- One of two upright plates that tie a robot's shoulder plate to its lift carriage.
- Datum: x forward from the column's centre, z up from the shoulder plate's top. Inner face 115 mm from the centre plane.
- Welds to the shoulder plate's underside (z = −25, from x = 184) and to the carriage plate's edge (x = 184 to 204, down past z = −345).
- The arm, 130 wide, turns ±102° about x = 390; its top is at z = −111.5.
- Load at x = 390: 9.6 kN, reversing with each swing.
- A swing stop's seat is welded on a vertical edge at x = 211; it pushes back with 36 kN at z = −141.5.
- Shields guide blocks from x = 121. Bellows frames screw on at z = −25 and −345, M4 at x = 122 and 168.
- Threads: M8 jack screw (209, −278), M16 × 1.5 port (143, −185), M5 plugs (130, −124) and (130, −236).
- 400 a year.

The reversing load and the arm's sweep pull against each other: the plate wants depth just where the arm needs room. Its lower edge runs at z = −104, 7.5 mm above the arm, which leaves a neck 79 mm deep.

In 20 mm S355 the neck sees 9,600 N × 139 mm / 20,800 mm³ = 64 MPa each way where the curve runs out. That is a 128 MPa range, so the inside corner gets a 40 mm radius, and the stop's seat is welded to the straight edge below it. Toward the tip the moment falls, and the plate tapers.

At the back it reaches x = 104, past the guide blocks. Low down it widens to x = 220, to leave metal in front of the jack screw's thread. The outline is laser cut. Threads are tapped after the carriage is welded, so that heat can't shift them.

The part in OpenSCAD (millimetres):

```openscad
// Side plate, drawn lying flat: its y is the brief's z, and its thickness runs along z.

$fn = 96;
eps = 0.01;

PITCH = 0.7;  // M4
TAP_DRILL = 3.3;  // M4
DRILL_POINT = 0.3;

STROKE = 1800;
OVERTRAVEL = 6;
SQUEEZE = 10;
COLUMN_H = 2310;
BLOCK_L = 131.8;
BELLOWS_ROOM = 146;
PLEAT = 35;
FOLDS = 31;
FABRIC = 0.22;
CUFF_T = 1;
BELLOWS_X = BELLOWS_ROOM + PLEAT;
STIFFENER_T = 0.5;
BELLOWS_CLOSED = ceil(FOLDS * (8 * FABRIC + STIFFENER_T)) + 2 * CUFF_T;
FRAME_T = 3;
CARRIAGE_FRAME_SCREW_X = [122, 168];
END_ROOM = FRAME_T + BELLOWS_CLOSED + SQUEEZE + OVERTRAVEL;  // what each end of the column keeps beyond the stroke
CARRIAGE_X = BELLOWS_X + 3;
CARRIAGE_T = 20;
SIDE_T = 20;
CARRIAGE_FRONT = CARRIAGE_X + CARRIAGE_T;
SHELF_T = 25;
GAP_TOP = FRAME_T - SHELF_T;  // the bellows end on a frame above and a frame below the side plates
GAP_BOTTOM = GAP_TOP - (COLUMN_H - STROKE - 2 * END_ROOM);
SIDE_BOTTOM = GAP_BOTTOM + FRAME_T;
BLOCK_INSET = ceil(BLOCK_L / 2) + 1;  // the two rows of blocks stand as far apart as the frames allow
BLOCK_Z = [-SHELF_T - BLOCK_INSET, SIDE_BOTTOM + BLOCK_INSET];
BLOCK_PAD_Z = (BLOCK_Z[0] + BLOCK_Z[1]) / 2;
SIDE_BACK = 104;
SIDE_STOP_X = 211;
SIDE_JACK_X = CARRIAGE_FRONT + 16;
SIDE_TIP_X = 375;
SIDE_NECK_Z = -104;
SIDE_NECK_R = 40;
SIDE_OUTLINE = [
    [SIDE_BACK, SIDE_BOTTOM],
    [SIDE_JACK_X, SIDE_BOTTOM],
    [SIDE_JACK_X, -240],
    [SIDE_STOP_X, -200],
    // the rounded neck
    for (i = [0 : 32])
        let (a = 180 - 90 * i / 32)
        [SIDE_STOP_X + SIDE_NECK_R * (1 + cos(a)), SIDE_NECK_Z - SIDE_NECK_R * (1 - sin(a))],
    [280, SIDE_NECK_Z],
    [SIDE_TIP_X, -52],
    [SIDE_TIP_X, -SHELF_T],
    [SIDE_BACK, -SHELF_T]
];
// a plugged port, to see the grease on the rail, and plugged taps for a central greasing block
SIDE_PORT = [143, BLOCK_PAD_Z];
SIDE_PLUGS = [[130, -124], [130, -236]];
DRIVE_Z = -278;
ADJUSTER_T = 10;
JACK_SCREW_AT = [CARRIAGE_FRONT + ADJUSTER_T / 2, DRIVE_Z];

module through_hole(at, d) {
    translate([at[0], at[1], -eps])
        cylinder(d = d, h = SIDE_T + 2 * eps);
}

// Blind tap going down from the origin, with its core drilled two pitches deeper.
module blind_tap(d, depth) {
    core = depth + 2 * PITCH;
    rotate_extrude()
        polygon([
            [0, eps],
            [d / 2, eps],
            [d / 2, -depth],
            [TAP_DRILL / 2, -depth],
            [TAP_DRILL / 2, -core],
            [0, -core - DRILL_POINT * TAP_DRILL]
        ]);
}

difference() {
    linear_extrude(SIDE_T)
        polygon(SIDE_OUTLINE);

    through_hole(JACK_SCREW_AT, 8);
    through_hole(SIDE_PORT, 16);
    for (p = SIDE_PLUGS)
        through_hole(p, 5);

    for (x = CARRIAGE_FRAME_SCREW_X) {
        translate([x, -SHELF_T, SIDE_T / 2])
            rotate([-90, 0, 0])
                blind_tap(4, 10);
        translate([x, SIDE_BOTTOM, SIDE_T / 2])
            rotate([90, 0, 0])
                blind_tap(4, 10);
    }
}
```
